- Holds a height and ground-speed sensor under a drone's belly and shields it from rain and knocks.
- Sensor: 32 × 30 mm and 16 mm tall, with two round eyes 11 mm across, 16 mm apart on its centre line. They stand 1.8 mm out of its underside and need a free view straight down.
- The belly is a flat nylon wall 1.6 mm thick. Its inside can be reached during assembly.
- The sensor's lead comes through the belly 14 mm ahead of the sensor's centre and 3.2 mm to one side, and needs room for slack.
- Load: its own weight and landing shocks. Outdoors, IP54.
- 100 a year.

This is an open-topped box, so the belly itself serves as the lid. At 100 a year I print it in nylon powder, which needs no mould.

The box is 56 × 44 mm and 39 mm deep, with 1.6 mm walls and a 2 mm floor. The sensor lies on the floor with its eyes in two 11.4 mm holes. They end 0.2 mm inside the outer face, so the floor shields them without cutting into their view. The floor alone would neither hold the sensor down nor close the 0.2 mm gap round each eye, so I glue the sensor to it with an unbroken ring of silicone sealant round each hole, kept off the eyes. The sealant is a neutral-cure one, because the acid from the common kind corrodes electronics, and it cures for a day before the box goes on. A failed sensor is changed together with its box. Above the sensor, 21 mm stays free for the lead and its slack.

Two posts, 44 mm apart, are joined to the end walls. Each has a 2.3 mm hole, 9 mm deep, for a 2.9 mm tapping screw driven from inside the belly, so no screw head shows outside. Dry, the rim would let rain in along the belly, so for IP54 I bed it in the same sealant all round. The corners are rounded to 5 mm and the lower edge is chamfered.

The model, in build123d:

```python
"""Sensor housing, placed as on the drone: z is the height above the ground, -y is ahead, and the sensor's centre is at x = 0, y = 17."""

import math
from build123d import *

PILOT = {2.2: 1.7, 2.9: 2.3}  # holes for tapping screws in nylon
BELLY_Z = 316
SENSOR_X = (-28, 28)
SENSOR_Y = (-5, 39)
SENSOR_Z = 277
SENSOR_SCREWS = [(-22, 17), (22, 17)]
CUT = Mode.SUBTRACT
X, Y, Z = Vector(1, 0, 0), Vector(0, 1, 0), Vector(0, 0, 1)
SKETCH_PLANES = {"X": (Plane.YZ, 1), "Y": (Plane.XZ, -1), "Z": (Plane.XY, 1)}


def outline(points):
    """A closed outline through (a, b) or (a, b, corner radius)."""
    with BuildSketch() as sketch:
        with BuildLine():
            Polyline([p[:2] for p in points], close=True)
        make_face()
        for p in points:
            if len(p) > 2 and p[2]:
                fillet(sketch.vertices().sort_by_distance((p[0], p[1], 0))[0], p[2])
    return sketch.sketch


def rectangle(a, b, r=0):
    return outline([(a[0], b[0], r), (a[1], b[0], r), (a[1], b[1], r), (a[0], b[1], r)])


def laid(axis, sketch, at):
    """The sketch across an axis: its coordinates are (y, z) across X, (x, z) across Y and (x, y) across Z."""
    plane, sense = SKETCH_PLANES[axis]
    return plane.offset(sense * at) * sketch


def prism(axis, shape, span, mode=Mode.ADD):
    """Extrudes a sketch or an outline's points along an axis, over a span."""
    sketch = outline(shape) if isinstance(shape, list) else shape
    extrude(laid(axis, sketch, min(span)), amount=abs(span[1] - span[0]), dir={"X": X, "Y": Y, "Z": Z}[axis], mode=mode)


def block(x, y, z, r=0, mode=Mode.ADD):
    prism("Z", rectangle(sorted(x), sorted(y), r), z, mode)


def rod(axis, d, span, at=(0, 0), mode=Mode.ADD):
    with BuildSketch() as sketch:
        with Locations(*(at if isinstance(at, list) else [at])):
            Circle(d / 2)
    prism(axis, sketch.sketch, span, mode)


def hole(axis, d, span, at=(0, 0)):
    rod(axis, d, span, at, CUT)


# Neutral-cure silicone sealant, not drawn, glues the sensor down round both eye holes and beds the rim on the belly
with BuildPart() as housing:
    block(SENSOR_X, SENSOR_Y, (SENSOR_Z, BELLY_Z), 5)
    chamfer(housing.edges().group_by(Axis.Z)[0], 1)
    block((SENSOR_X[0] + 1.6, SENSOR_X[1] - 1.6), (SENSOR_Y[0] + 1.6, SENSOR_Y[1] - 1.6), (SENSOR_Z + 2, BELLY_Z), 3.4, CUT)
    for x, y in SENSOR_SCREWS:
        block((x - math.copysign(3.5, x), x + math.copysign(5, x)), (y - 3.5, y + 3.5), (BELLY_Z - 11, BELLY_Z))
    hole("Z", PILOT[2.9], (BELLY_Z - 9, BELLY_Z), SENSOR_SCREWS)
    hole("Z", 11.4, (SENSOR_Z, SENSOR_Z + 2), [(x, SENSOR_SCREWS[0][1]) for x in (-8, 8)])

result = housing.part
```
